Three robot drives hang from steel box beams, each on two M8 bolts from above, 32 mm apart. Please design what lines each bolt hole and locates the drive.

Datum is the beam's underside. The beam is 35 mm high with 1.5 mm walls and has 19.3 mm holes through both. The drive's bracket meets you 1 mm below the datum. Around each bolt it has a 13 mm bore, 4.5 mm deep, with its mouth opened to 14 mm.

The beams are welded into a frame that will pull out of true, yet all drives must hang in one plane, and a drive must hang within 0.1° of square each time it is refitted. Its torque loads each bolt with 300 N, up and down, and with about twice that in a crash. The frame is coated last. We need 60 a year, six per robot.

Tightened directly, the bolt would pull the two 1.5 mm walls together. A 19 mm sleeve of S235, welded into both walls, takes the clamping force instead. It stands 0.5 mm above the beam.

Accuracy can't come from the welding. The sleeve starts as a turned slug. Once the beams are welded into the frame's top, all six are milled in one set-up and drilled 9 mm for the bolt. The seat is 1 mm below the beam, so the cutter trues it without touching the wall.

Below the seat a spigot of 12.96 mm, 4 mm long, enters the bracket's bore with 0.04 mm of play. Over 32 mm that allows 0.04/32 = 0.07°. A 0.5 mm chamfer leads it in. Seat and spigot are masked from the coating.

The part in FreeCAD (millimetres):

```python
"""Crush sleeve. Z points up; the seat is z = 0, 1 mm below the underside of the beam, which is called the carrier here."""

import FreeCAD as App
import Part
from FreeCAD import Vector

SLIP = 0.04  # off a spigot that is pushed home by hand
LEAD = 0.5  # lead-in chamfer
BREAK = 0.3  # edge break on small pieces
CLEAR = {3: 3.4, 4: 4.5, 6: 6.6, 8: 9}
CARRIER_H = 35
BOLT = 8
SLEEVE_D = 19
SLEEVE_PROUD = 0.5
SEAT_PROUD, LOCATOR_D, LOCATOR_L = 1, 13, 4  # a sleeve's seat under the carrier, and its spigot in the bracket


def outline(profile):
    """The points, in the XZ plane, of a closed turned profile; a corner is (diameter, z) or (diameter, z, chamfer)."""
    corners = [Vector(c[0] / 2, 0, c[1]) for c in profile]
    points = []
    for k, corner in enumerate(corners):
        size = profile[k][2] if len(profile[k]) > 2 else 0
        neighbours = (corners[k - 1], corners[(k + 1) % len(corners)])
        points += [corner + (n - corner).normalize() * size for n in neighbours] if size else [corner]
    return points


def turned(profile):
    """The half section of a turned piece, to revolve about Z."""
    points = outline(profile)
    return Part.Face(Part.makePolygon(points + [points[0]]))


CRUSH_SLEEVE_L = SEAT_PROUD + CARRIER_H + SLEEVE_PROUD
CRUSH_SLEEVE = [
    (SLEEVE_D, 0), (SLEEVE_D, CRUSH_SLEEVE_L, BREAK), (CLEAR[BOLT], CRUSH_SLEEVE_L),
    (CLEAR[BOLT], -LOCATOR_L), (LOCATOR_D - SLIP, -LOCATOR_L, LEAD), (LOCATOR_D - SLIP, 0),
]

crush = turned(CRUSH_SLEEVE).revolve(Vector(0, 0, 0), Vector(0, 0, 1), 360)

result = crush
Part.show(result)
```
